This is the robot's last link but one. It tilts in the wrist's fork about A5 and carries the tool's reducer on A6. Origin: where the axes cross; y along A5, x along A6.

Mates:
- A5 reducer: face y = −67, pilot 180 mm, 29 deep, flange 221; M8 on a 203 mm circle at 22.5° steps, none on +x.
- A6 reducer: face x = 165, pilot 150 mm, 41 deep; twelve M8 on 166 mm.
- Two bearing cartridges, one along +y, one along +x: body 62 mm from 36 to 93, flange 100, four M6 on 80 mm. Their mitre gears mesh at the origin.
- Zeroing stud: 8 mm hole at x = 102, y = 82, facing +y.
- Gauge bracket: two M6 at x = 134 and 152, y = 121.

The fork's cheeks stand at y = ±97, its root 129 mm from A5. The frame tilts ±125°; at each end a bumper on the fork stands 0.5 mm off the neck, at x = 130, z = ±92.5. Peak torque about A5 is 3,000 Nm. Both gear rooms hold oil. Keep it light; 1,500 a year.

The frame is a knot of bores on two crossing axes, with gears meeting in the middle. A sand casting with one core gives that shape at 1,500 a year. I choose A356 because iron would weigh 2.6 times as much at the end of the arm. It is solution treated and aged, so its threads can hold highly tightened screws.

A plain drum would be solid round the centre room from 44 mm radius to 109. The frame would then weigh about 12.7 kg, and a mass 65 mm thick also tends to shrink porous beside the oil. So drum and neck have a waist, which the pattern's halves leave along +z and −z without another core. About 15 mm of metal stays round the centre room and behind the A5 pilot, and about 25 round the cartridges' bores, beside which their screws go in. Towards the centre room and the cartridge along +x, though, the A5 pilot's floor is only 6 mm thick, and only 3 mm stays between the pilot's wall and the recess for that cartridge's flange. That brings the frame to about 7.4 kg. Only the two ribs that carry the centre room's ports, and the neck's collar, are still up to about 40 mm thick; the foundry lays chills against them, so that they don't set last.

The body is round about A5, 112 mm in radius at most, so it clears the fork's root in every position. Its far face at y = 93 leaves 4 mm to the cheek. A neck, 56 mm in radius at its waist and 92 in front, carries the A6 reducer. At 3,000 Nm the waist, 112 mm across with a 62 mm bore, bears 3,000,000 / 125,000 = 24 MPa in bending, which is little for A356.

All seats are bored from three sides. At 3,000 Nm the fifteen M8 screws of the A5 reducer share 3,000 / 0.1015 = 29.6 kN, about 2 kN each, which friction under the flange must hold.

Four drilled ports fill and drain the two oil rooms. A cast pad brings the bracket's seat out to y = 121.

The part in CadQuery (millimetres):

```python
"""Swing frame."""

import math
import cadquery as cq

X, Y, Z = cq.Vector(1, 0, 0), cq.Vector(0, 1, 0), cq.Vector(0, 0, 1)
MIDDLE = ((0, 0),)


def facing(normal, x=0, y=0, z=0):
    """The plane through a point that looks along a normal."""
    across = X if abs(normal.x) < 1e-6 else Y
    return cq.Plane(cq.Vector(x, y, z), across, normal)


def polar(radius, angle):
    return radius * math.cos(math.radians(angle)), radius * math.sin(math.radians(angle))


def ring(diameter, count, start=0):
    return [polar(diameter / 2, start + 360 * k / count) for k in range(count)]


PITCH = {6: 1, 8: 1.25}
H7 = 0.02  # on the diameter of a reducer pilot's seat: the middle of the H7 band
LEAD = 0.8  # lead-in chamfer
A5_PILOT, A5_FLANGE, A5_SUNK = 180, 221, 28
A6_PILOT, A6_SUNK = 150, 37
A5_CASE = ring(203, 16)[1:]  # The A5 reducer has no screw on +x, where the A6 drive passes
A6_CASE = ring(166, 12, 15)
CASE_SCREW = 8
PLUG_THREAD, PLUG_PITCH, PLUG_LENGTH = 16, 1.5, 8  # DIN 906 plugs, which seal in their tapered thread; drawn parallel
PLUG_SUNK, OIL_WAY = 2, 8
GAUGE_REACH = 20
NOTCH_HEAD = 12
NOTCH_SHANK = 8
BRACKET_WIDTH = 24
BRACKET_SCREWS = [(60, 0), (78, 0)]
BRACKET_FOOT = 69

CARTRIDGE_BODY, CARTRIDGE_FLANGE, CARTRIDGE_SEAT = 62, 100, 93
CARTRIDGE_SCREWS = ring(80, 4, 45)

A5_FACE = 95
A5_TRACK, A5_GAUGE_Y = 102, 114  # the zeroing stud's distance from A5, and the y of its gauge's seat on the fork
SWING_HALF, SWING_NECK, A6_FACE = 93, 92, 202
A5_SEAT = A5_SUNK - A5_FACE
A6_SEAT = A6_FACE - A6_SUNK
NOTCH_Y = A5_GAUGE_Y - GAUGE_REACH - NOTCH_HEAD
BRACKET_X, BRACKET_Y = A6_FACE + 10, 121
A6_BRACKET = cq.Plane(cq.Vector(BRACKET_X, BRACKET_Y, 0), cq.Vector(-1, 0, 0), Y)


def near(x, y):
    return cq.selectors.NearestToPointSelector((x, y, 0))


def pad(plane, length, width, radius, depth, draft=3):
    """A drafted boss whose top lies on the plane."""
    grow = depth * math.tan(math.radians(draft))
    core = cq.Workplane(plane).rect(length - 2 * radius, width - 2 * radius).val()
    top = core.offset2D(radius)[0]
    foot = core.offset2D(radius + grow)[0].translate(plane.zDir * -depth)
    return cq.Solid.makeLoft([foot, top], True)


def turned(profile, plane, points=MIDDLE):
    """Revolves a profile of (radius, height) about the plane's normal, at each point."""
    shape = cq.Workplane("XZ").polyline(profile).close().revolve(360, (0, 0, 0), (0, 1, 0)).val()
    return [shape.moved(plane.location * cq.Location(cq.Vector(x, y, 0))) for x, y in points]


def seat(plane, d, height, chamfer=0):
    """The room over a round seat; the plane is its floor."""
    r, c, top = d / 2, chamfer, height + 0.5
    rim = [(r, height - c), (r + c + 0.5, top)] if c else [(r, top)]
    return turned([(0, 0), (r, 0), *rim, (0, top)], plane)


def stepped(plane, points, d, depth, drill, drill_depth):
    """A hole finished to a depth, over the deeper hole of its drill."""
    return turned(
        [(0, 0.5), (d / 2, 0.5), (d / 2, -depth), (drill / 2, -depth), (drill / 2, -drill_depth), (0, -drill_depth - 0.3 * drill)],
        plane,
        points,
    )


def tapped(plane, points, d, depth, pitch=None):
    pitch = pitch or PITCH[d]
    return stepped(plane, points, d, depth, round(d - pitch + 0.01, 1), depth + 1.6 * pitch)


def oil_port(plane, reach):
    r = OIL_WAY / 2
    return [
        *tapped(plane, MIDDLE, PLUG_THREAD, PLUG_LENGTH + 2 * PLUG_SUNK, PLUG_PITCH),
        *turned([(0, 0.5), (r, 0.5), (r, -reach), (0, -reach - 0.3 * OIL_WAY)], plane),
    ]


# Behind the A5 reducer's flange the drum is waisted, to leave about 15 round the centre room
drum_profile = (
    cq.Sketch()
    .polygon([(0, -70), (111, -70), (112, -26), (62, -17), (53, SWING_HALF + 3), (0, SWING_HALF + 3), (0, -70)])
    .vertices(near(112, -26))
    .fillet(6)
    .reset()
    .vertices(near(62, -17))
    .fillet(12)
    .reset()
)
drum = (
    cq.Workplane("XY")
    .placeSketch(drum_profile)
    .revolve(360, (0, 0, 0), (0, 1, 0))
    .rotate((0, 0, 0), (0, 1, 0), 180)
)

# the neck is slim round the cartridge; its collar holds the zeroing stud and two ports, and meets the bumpers
neck_profile = (
    cq.Sketch()
    .polygon([(10, 0), (10, 56), (76, 56), (96, SWING_NECK), (A6_SEAT + 3, SWING_NECK), (A6_SEAT + 3, 0), (10, 0)])
    .vertices(near(76, 56))
    .fillet(12)
    .reset()
    .vertices(near(96, SWING_NECK))
    .fillet(6)
    .reset()
)
neck = cq.Workplane("XY").placeSketch(neck_profile).revolve(360, (0, 0, 0), (1, 0, 0))

cross_room = (
    cq.Workplane("XY")
    .polyline([
        (0, -100), (109, -100), (109, -70), (87, -70), (87, -40), (27, -40),
        (27, -31), (44, -31), (44, 32), (27, 32), (27, 100), (0, 100),
    ])
    .close()
    .revolve(360, (0, 0, 0), (0, 1, 0))
    .rotate((0, 0, 0), (0, 1, 0), 180)
)
neck_room = (
    cq.Workplane("XY")
    .polyline([(0, 0), (0, 26), (96, 26), (96, 47), (126, 47), (126, 72), (170, 72), (170, 0)])
    .close()
    .revolve(360, (0, 0, 0), (1, 0, 0))
)

casting = drum.union(neck)
for s in (-1, 1):
    casting = casting.union(pad(facing(Z * s, 0, -9, s * 110), 32, 50, 15, 60))  # a rib for each port of the centre room
casting = casting.union(pad(facing(Y, BRACKET_X - BRACKET_FOOT, BRACKET_Y + 3), 34, BRACKET_WIDTH + 2, 6, 36))
casting = casting.cut(cross_room.union(neck_room))

swing_near = [
    *seat(facing(Y * -1, y=A5_SEAT), A5_FLANGE + 4, SWING_HALF - A5_FACE + A5_SUNK),
    *seat(facing(Y * -1, y=A5_SEAT + 30), A5_PILOT + H7, 30, LEAD),
    *tapped(facing(Y * -1, y=A5_SEAT), A5_CASE, CASE_SCREW, 23),
]
swing_far = [
    *seat(facing(Y, y=SWING_HALF), 160, 3),
    *seat(facing(Y, y=30), CARTRIDGE_BODY, SWING_HALF - 30, LEAD),
    *tapped(facing(Y, y=CARTRIDGE_SEAT), CARTRIDGE_SCREWS, 6, 15),
]
swing_front = [
    *seat(facing(X, A6_SEAT), 196, 3),
    *seat(facing(X, 123), A6_PILOT + H7, A6_SEAT - 123, LEAD),
    *seat(facing(X, CARTRIDGE_SEAT), CARTRIDGE_FLANGE + 1, 30),
    *seat(facing(X, 30), CARTRIDGE_BODY, CARTRIDGE_SEAT - 30, LEAD),
    *tapped(facing(X, CARTRIDGE_SEAT), CARTRIDGE_SCREWS, 6, 15),
    *tapped(facing(X, A6_SEAT), A6_CASE, CASE_SCREW, 17),
]

# The seat of a notch stud; the notch runs along x
a5_notch = [
    *turned([(0, 0), (9, 0), (9, NOTCH_HEAD + 0.5), (0, NOTCH_HEAD + 0.5)], facing(Y, A5_TRACK, NOTCH_Y)),
    *stepped(facing(Y, A5_TRACK, NOTCH_Y), MIDDLE, NOTCH_SHANK, NOTCH_SHANK + 0.5, NOTCH_SHANK - 0.3, NOTCH_SHANK + 1.5),
]

bracket_seat = [
    cq.Workplane(A6_BRACKET).center(BRACKET_FOOT, 0).rect(54, 42).extrude(3.5).edges("|Y").fillet(10).val(),
    *tapped(A6_BRACKET, BRACKET_SCREWS, 6, 12),
]

swing_ports = []
for s in (1, -1):
    swing_ports += oil_port(facing(Z * s, z=s * 110), 68)
for a in (40, -40):
    y, z = polar(1, a)[1], polar(1, a)[0]
    # 50 degrees from z towards +y, on either side of the neck
    y, z = math.sin(math.radians(50)), math.copysign(math.cos(math.radians(50)), a)
    swing_ports += oil_port(facing(cq.Vector(0, y, z), 117, SWING_NECK * y, SWING_NECK * z), 44)

rooms = [*swing_near, *swing_far, *swing_front, *a5_notch, *bracket_seat, *swing_ports]
result = casting.cut(cq.Workplane("XY").newObject(rooms), clean=False)
```
